The cabinet of a laboratory machine still lacks its top. It keeps dust out and hands away from the drives; nobody stands on it and nothing is stored there. We make 20 a year.

The frame's top is flat. Take x from the middle and y from the front skin's outer face. The side skins' outer faces are at x = ±631.5 mm and the rear skin's is at y = 1,153.5 mm; all skins end level with the frame's top, and their upper edges should be covered but not overhung. Three 40 mm rails cross the frame at y = 22, 835 and 1,132 mm. Each has M4 threads at x = ±400 mm for screws 6 mm long. The frame's side rails also support the edges.

The top must be earthed through its screws, match the cabinet's paint, and come off with a hand tool. Indoor air above, some mist below.

Nothing loads this cover but its own weight, so a flat sheet will do, without folds or stiffeners. Steel DC01, 1.5 mm thick, is laser-cut and powder-coated like the rest of the cabinet.

It measures 1,263 x 1,153.5 mm, which brings its edges level with the skins' outer faces on all four sides and hides their upper edges. The corners have a 3 mm radius. The outer edges are broken by 0.3 mm on both faces before coating, since sharp ones would cut the hands that lift the sheet and leave the powder thin there. The holes are only deburred, which keeps the seats under the screw heads. At 17 kg two people lift it off easily.

Six holes of 5.5 mm match the threads in the three rails. They let each M4 screw move 0.75 mm each way, which takes up 1.5 mm between the first and the last rail; a welded frame of this length is easily 1 mm out. The usual 4.5 mm holes would give 0.25 mm each way, and so take up only 0.5 mm. M4 button heads, 7.6 mm wide, still cover the holes, by 0.3 mm even where a screw stands against the side. After 1.5 mm of sheet a 6 mm screw has 4.5 mm left for the rail. The screw seats are left free of powder, so that each screw earths the sheet.

The widest bay, between the first two rails, is 773 mm clear. The sheet sags a few millimetres there, which I accept on a surface above eye level that carries nothing.

CAD program (FreeCAD, mm):

```python
"""Roof. y = 0 lies 440 mm behind the front skin's outer face, and z = 0 is the underside, on the frame's top."""

import FreeCAD as App
import Part
from FreeCAD import Vector

CLEAR = {3: 3.4, 4: 4.5, 5: 5.5, 6: 6.6, 8: 9, 10: 11}

TUBE = 40
INSIDE_X, FRONT_Y, WALL_Y = 590, -438, 415
REAR_Y = 712
OUTSIDE_X = INSIDE_X + TUBE
RAIL_YS = (FRONT_Y + TUBE / 2, WALL_Y - TUBE / 2, REAR_Y - TUBE / 2)
SKIN = 1.5
SHEET = 2
EDGE_BREAK = 0.3  # chamfer on both faces of the outer edges
RAIL_SCREW_XS = (-400, 400)

roof = Part.makeBox(
    2 * (OUTSIDE_X + SKIN),
    REAR_Y + SKIN - (FRONT_Y - SHEET),
    SKIN,
    Vector(-OUTSIDE_X - SKIN, FRONT_Y - SHEET, 0),
)
corners = [e for e in roof.Edges if e.BoundBox.ZLength > SKIN / 2]
roof = roof.makeFillet(3, corners)

outer_edges = [e for e in roof.Edges if e.BoundBox.ZLength < SKIN / 2]
roof = roof.makeChamfer(EDGE_BREAK, outer_edges)

# one size up for the M4 screws, since the welded frame may be 1 mm out
holes = [Part.makeCylinder(CLEAR[5] / 2, SKIN, Vector(x, y, 0)) for x in RAIL_SCREW_XS for y in RAIL_YS]
result = roof.cut(holes)
Part.show(result)
```
